- Lifts one steering link's rod end above a tiller, so that a second link can pass beneath.
- Below: the tiller's flat top, with a round eye 15 mm across and an M6 thread.
- Above: the rod end's ball, with a 6 mm bore and a flat face 9 mm across. That face must sit 21.8 mm above the tiller. The rod end's body is 18 mm across, starts 1.1 mm above the ball's face, and tilts a little.
- An M6 screw passes down through ball and spacer into the tiller.
- Load: 390 N sideways at the ball's middle, 26.3 mm above the tiller, in both directions.
- Outdoors, in spray.
- One per boat, 60 a year.

The side load tries to rock the spacer on the tiller, so its foot should be as wide as the eye allows. It is a plain turned part in 6061-T6, anodised against spray.

- **Foot:** 14 across on the 15 mm eye. The moment is 390 × 26.3 = 10.3 N m, or 40 MPa at the foot's edge. A screw preload of about 4.9 kN keeps the joint closed, so the screw is clamped and not bent back and forth.
- **Top:** the last 3 mm taper to 9, the size of the ball's face. A full 14 mm top would leave the tilting rod end only 1.1 mm.
- **Bore:** 6.2, close round the M6 screw, so the spacer stays centred.
- **Height:** 21.8, as the link needs.

CAD program (CadQuery, mm):

```python
"""Link spacer."""

import cadquery as cq

FRAME_TOP = 268
STEM_BUSH = (22, 25, 15, 32, 1.5)  # bore, seat, length, flange, flange's thickness
LEVER_THICK = 8
TILLER_Z = FRAME_TOP + STEM_BUSH[4]
BALL_WIDE = 9
M6_WASHER = 1.6
LINK_Z = [TILLER_Z + LEVER_THICK + M6_WASHER + BALL_WIDE / 2]
ARM_Z = LINK_Z[0] + BALL_WIDE / 2 + M6_WASHER  # the long link hangs under its arm, the short one lies on top
LINK_Z.append(ARM_Z + LEVER_THICK + M6_WASHER + BALL_WIDE / 2)
SPACER = LINK_Z[1] - BALL_WIDE / 2 - TILLER_Z - LEVER_THICK  # lifts the short link over the long one

SPACER_OUTSIDE, SPACER_BORE = [(14, 0), (14, SPACER - 3), (9, SPACER)], 6.2

spacer = (
    cq.Workplane("XZ")
    .moveTo(SPACER_BORE / 2, 0)
    .polyline([(d / 2, z) for d, z in SPACER_OUTSIDE], includeCurrent=True)
    .lineTo(SPACER_BORE / 2, SPACER)
    .close()
    .revolve(360, (0, 0, 0), (0, 1, 0))
)

result = spacer
```
